Warm air leaves a fan tray through this painted front, 8.3 l/s at least, by holes no more than 6 mm across. Measured from the front middle of the case's underside (x right, y back, z up), it carries two handle posts, 7 across, on M3 screws at x ±32, z 30.5, each pulled forward with 75 N, and a lamp bezel for a 6.4 hole at x −85.6, z 30. It joins a cover lip with its top at z 38.8 and M3 threads at y 6.5, x 0 and ±77; a floor with its top at z 1 and M3 screws from below at y 6.5, x 0 and ±55.6; and side walls with inner faces at x ±94.5 and M3 screws at y 8, z 8.5 and 20 left, 20 and 31.5 right. Ears fill the inner corners from x ±92.5 outward, above z 25.8 left and below 14.2 right, and earth tongues 5.5 wide rise 0.55 through the floor from y 7.25 back, at x ±13.9, ±41.7 and ±69.5. Yearly need: 5,000.

Flanges along both long edges spread the pull of the posts into cover and floor. The upper one is countersunk for screws into the lip. The lower one has tapped collars with 2.3 mm of thread, and notches 8 mm wide over the earth tongues. Side tabs, kept clear of the ears, take clinch nuts.

The sheet is 1.2 mm galvanised steel DX51D, punched on a turret, folded, and powder coated grey with seams and threads masked so that they conduct.

The grille has 216 holes of 3 × 4 mm, 5 mm corner to corner, and two narrower ones beside the left post. Webs between the 3 × 4 holes are 1.2 mm both ways. A cluster tool punches many at a stroke. The pitch of the rows is 5.2 mm, so that the lowest row clears the start of the lower bend by 2.3 mm, as the top row does the upper one: about two sheet thicknesses, which is usual. At a pitch of 5.4 mm the lowest row would end only 1.3 mm above the bend, about one thickness, and folding would pull its holes out of shape. The open area is 2,610 mm²; at 8.3 l/s and a flow coefficient of 0.6 the loss is 0.6 × (0.0083 / 0.00157)² = 17 Pa.

The model, in FreeCAD:

```python
"""Faceplate."""

import FreeCAD as App
import Part
from FreeCAD import Vector

WIDTH = 191
HEIGHT = 40
T, FACE_T, R = 1, 1.2, 1  # sheet, the faceplate's sheet, and inside bend radius
GAP = 0.3  # between sheet edges
SIDE, MID = WIDTH / 2, HEIGHT / 2
INSIDE = SIDE - T
FLANGE = 10.5
TOP_SCREWS = [(x, 6.5) for x in (-77, 0, 77)]
SCREW_D = 3
SINK_D, SINK_HOLE = 5.7, 4.3
M3_CLEAR, CLINCH_HOLE, COLLAR_H = 3.4, 4.2, 1.1
LAP_X = INSIDE - GAP / 2
FINGER_PITCH = 27.8
BOTTOM_FINGERS = [(FINGER_PITCH * (k - 2.5), 10) for k in range(6)]
VENT_W, VENT_H, VENT_PITCH, VENT_TOP = 3, 4, (4.2, 5.2), 33.5  # top and lowest rows clear the bends by 2.3
VENT_FIELDS = [(-19, 10, 0, 2), (-6, 13, 0, 2), (9, 13, 0, 2), (-21, 18, 2, 4), (4, 18, 2, 4)]  # first column, columns, first row, rows
VENTS = [((column + i) * VENT_PITCH[0], VENT_TOP - (row + j) * VENT_PITCH[1])
         for column, columns, row, rows in VENT_FIELDS for i in range(columns) for j in range(rows)]
SLIM_W, SLIM_VENTS = 2.2, [(-38.2, VENT_TOP - row * VENT_PITCH[1]) for row in range(2)]  # beside the left post
LAMP_X = -85.6
LAMP_Z = 30
LAMP_HOLE = 6.4
FACE_TAB, FACE_TAB_Z = 13, (0, 11.5)  # side tabs with clinch nuts
FLOOR_SCREWS = [(2 * FINGER_PITCH * k, TOP_SCREWS[0][1]) for k in (-1, 0, 1)]  # into the lower flange
NOTCH_W, NOTCH_Y = 8, 6.2  # in that flange, over the fingers
EAR_IN = 7
THUMB_Z = 12.8
EAR_NOTCH_Z = THUMB_Z - EAR_IN - GAP
LEG_SCREW_Y = (8, 24.5)
TAB_SCREWS = [(s, LEG_SCREW_Y[0], MID + s * z) for s in (-1, 1) for z in FACE_TAB_Z]
POST_X = 32
POST_Z = 30.5

turn = R + FACE_T
flat, foot, top = LAP_X - turn, T + turn, HEIGHT - turn
tabs = {-1: (foot + GAP, MID + EAR_NOTCH_Z), 1: (MID - EAR_NOTCH_Z, top - T)}


def outline(points, bends):
    """Closed face through points; bends maps the index of an arc's first point to its centre."""
    edges = []
    for i, start in enumerate(points):
        end = points[(i + 1) % len(points)]
        if i in bends:
            centre = bends[i]
            middle = (start + end) * 0.5 - centre
            middle.normalize()
            radius = (start - centre).Length
            edges.append(Part.Arc(start, centre + middle * radius, end).toShape())
        else:
            edges.append(Part.LineSegment(start, end).toShape())
    return Part.Face(Part.Wire(edges))


# The face with its upper and lower flanges, bent from one sheet
lower_bend, upper_bend = Vector(-flat, turn, foot), Vector(-flat, turn, top)
section = [Vector(-flat, y, z) for y, z in (
    (FLANGE, T),
    (turn, T),
    (0, foot),
    (0, top),
    (turn, HEIGHT),
    (FLANGE, HEIGHT),
    (FLANGE, HEIGHT - FACE_T),
    (turn, HEIGHT - FACE_T),
    (FACE_T, top),
    (FACE_T, foot),
    (turn, T + FACE_T),
    (FLANGE, T + FACE_T),
)]
plate = outline(
    section, {1: lower_bend, 3: upper_bend, 7: upper_bend, 9: lower_bend}
).extrude(Vector(2 * flat, 0, 0))

# The upper flange runs on over the right side tab
plate = plate.fuse(Part.makeBox(
    INSIDE - GAP - flat, FLANGE - turn, FACE_T, Vector(flat, turn, HEIGHT - FACE_T)
))
sink_depth = (SINK_D - SINK_HOLE) / 2
for x, y in TOP_SCREWS:
    plate = plate.cut(Part.makeCylinder(SINK_HOLE / 2, FACE_T, Vector(x, y, HEIGHT - FACE_T)))
    plate = plate.cut(Part.makeCone(
        SINK_HOLE / 2, SINK_D / 2, sink_depth, Vector(x, y, HEIGHT - sink_depth)
    ))

# The lower flange laps the floor, which is screwed to its tapped collars
for x, _ in BOTTOM_FINGERS:
    plate = plate.cut(Part.makeBox(
        NOTCH_W, FLANGE - NOTCH_Y, FACE_T, Vector(x - NOTCH_W / 2, NOTCH_Y, T)
    ))
for x, y in FLOOR_SCREWS:
    base = Vector(x, y, T)
    plate = plate.fuse(Part.makeCylinder((SCREW_D + FACE_T) / 2, FACE_T + COLLAR_H, base))
    plate = plate.cut(Part.makeCylinder(SCREW_D / 2, FACE_T + COLLAR_H, base))

for s, (low, high) in tabs.items():
    bend = Vector(s * flat, turn, low)
    section = [Vector(s * x, y, low) for x, y in (
        (LAP_X, FACE_TAB),
        (LAP_X, turn),
        (flat, 0),
        (flat - R, 0),
        (flat - R, FACE_T),
        (flat, FACE_T),
        (LAP_X - FACE_T, turn),
        (LAP_X - FACE_T, FACE_TAB),
    )]
    plate = plate.fuse(outline(section, {1: bend, 5: bend}).extrude(Vector(0, 0, high - low)))
plate = plate.removeSplitter()
for s, y, z in TAB_SCREWS:
    plate = plate.cut(Part.makeCylinder(
        CLINCH_HOLE / 2, FACE_T, Vector(s * LAP_X, y, z), Vector(-s, 0, 0)
    ))

# Openings in the face
openings = [
    Part.makeCylinder(d / 2, FACE_T, Vector(x, 0, z), Vector(0, 1, 0))
    for x, z, d in ((-POST_X, POST_Z, M3_CLEAR), (POST_X, POST_Z, M3_CLEAR), (LAMP_X, LAMP_Z, LAMP_HOLE))
]
for width, vents in ((SLIM_W, SLIM_VENTS), (VENT_W, VENTS)):
    for x, z in vents:
        openings.append(Part.makeBox(
            width, FACE_T, VENT_H, Vector(x - width / 2, 0, z - VENT_H / 2)
        ))
plate = plate.cut(openings)

result = plate
Part.show(result)
```
